Holding the 22 mm outer ring of a ball bearing, 7 mm high and 18 mm inside, this part lets the lower end of a 60,000 rpm rotor float on three rubber rings of 2 mm cord, one around it and one towards each end. From the bearing's lower face, the housing bore is 30.2 mm across from -0.15 to 7.75 mm, then 25.6 mm up to a stop at 9.15 mm, and a retaining nut with an 18 mm hole closes it at -0.15 mm. Magnets pull the bearing upward with about 55 N, the float must end after 0.15 mm in every direction, fitting it upside down must be impossible to overlook, and it works warm, in oil and vacuum beside the motor; 2,000 pumps a year take one each.

Rubber sets the softness here and metal sets the limits. A 29.9 mm flange leaves 0.15 mm a side in the bore, and the 9 mm height leaves 0.15 mm at each end. The rubber rings get 1.6 mm of room, a squeeze of a fifth: one in a groove with a 27 mm floor, two on 25 mm necks above and below the flange. I estimate 1,250 N/mm lengthwise, so 55 N moves the mount 0.044 mm; this is to be tested.

A 2 mm lip over the bearing takes the upward pull. The upper neck is 2.85 mm long and the lower 1.45 mm, so a mount put in upside down, held low by the rubber ring above its flange, keeps the retaining nut about 1 mm off its seat. The nut may still feel tight, but the oil cartridge screwed on below it, which ends 0.5 mm short of a seated nut, then cannot reach its own seat either.

The bearing seat is 0.01 mm tight. Aluminium would outgrow the steel ring by that much in about 35 K of warming; 304 takes about 60 K. Seat and groove are turned in one chucking, so they run true to each other.

The part in OpenSCAD (millimetres):

```openscad
// Bearing mount.

$fn = 96;

NIP = 0.01;
GLAND_WIDE = 2.65;
BEARING = 22;
BEARING_H = 7;
OUTER_RING = 18;
// the mount's way to its stops; the gland of its three rubber rings
FLOAT = 0.15;
DAMPER = 1.6;
MOUNT_NECK = 25;
MOUNT_ROOT = 27;
MOUNT_BODY = 4.7;
MOUNT_H = 9;
MOUNT = MOUNT_ROOT + 2 * DAMPER;

// Half section of a turned piece from its corners: [diameter, height] or [diameter, height, chamfer].
module section(corners) {
    n = len(corners);
    points = [for (c = corners) [c[0] / 2, c[1]]];
    polygon([
        for (i = [0 : n - 1])
            let (p = points[i], before = points[(i + n - 1) % n], after = points[(i + 1) % n])
                each len(corners[i]) > 2
                    ? [for (q = [before, after]) p + (q - p) / norm(q - p) * corners[i][2]]
                    : [p]
    ]);
}

// The lip over the bearing takes the preload. Turned over, the long neck holds retaining nut and cartridge off their seats.
module bearing_mount_section() {
    body = MOUNT - 2 * FLOAT;
    low = DAMPER - FLOAT;
    high = low + MOUNT_BODY;
    groove = low + (MOUNT_BODY - GLAND_WIDE) / 2;
    section([
        [BEARING - NIP, 0, 0.3],
        [MOUNT_NECK, 0, 0.2],
        [MOUNT_NECK, low],
        [body, low],
        [body, groove],
        [MOUNT_ROOT, groove],
        [MOUNT_ROOT, groove + GLAND_WIDE],
        [body, groove + GLAND_WIDE],
        [body, high],
        [MOUNT_NECK, high],
        [MOUNT_NECK, MOUNT_H, 0.5],
        [OUTER_RING, MOUNT_H],
        [OUTER_RING, BEARING_H],
        [BEARING - NIP, BEARING_H]
    ]);
}

rotate_extrude()
    bearing_mount_section();
```
